A factory carrier has a battery tray that slides out sideways on two parallel bearers. Something must keep the tray on course as it is pushed in. Heights count from the bearers' tops, distances from the line midway between them.

- The bearers are mild steel tubes, 50 mm square and 1,100 mm long; their outer faces are 95 mm from the middle.
- The tray is 982 mm long. Its upright sides are 93 mm from the middle.
- Above them, flanges turn outward to 119 mm, with their undersides at 26 mm. They must pass freely.
- The loaded tray weighs about 75 kg. It may wander at most 5 mm to either side.
- Side load: 105 N.
- Dry indoor use.
- Two per vehicle, 60 a year.

The tray needs a low fence along each side, not a precise slide. A plain flat bar of S235, 30 × 4 mm and sawn to the tray's 982 mm, is enough and welds directly to the bearer.

It stands on edge against the bearer's outer face. That puts its inner face at 95 mm and leaves the tray 2 mm of play a side. Half of its 30 mm height laps the bearer for the weld, and half stands above. Its top is then at 15 mm, 11 mm below the tray's flange.

The tray pushes the bar away from the bearer, so with the weld along the bar's lower edge the lever is the full 30 mm. If the 105 N acts at the top edge over only 100 mm of length, the bar bends with 3.2 N·m and sees about 12 MPa, which is little for S235. It needs no holes or bends.

CAD program (CadQuery, mm):

```python
"""Tray guide, the way up it is fitted. z = 0 is its lower edge, 15 below the bearers' tops; y = 0 is the middle of its thickness, 97 from the line midway between the bearers."""

import cadquery as cq

TRAY_X = (-434, 548)
TRAY_GUIDE = (4, 30)
TRAY_L = TRAY_X[1] - TRAY_X[0]

size = (TRAY_L, *TRAY_GUIDE)

result = cq.Workplane("XY").box(*size, centered=(True, True, False))
```
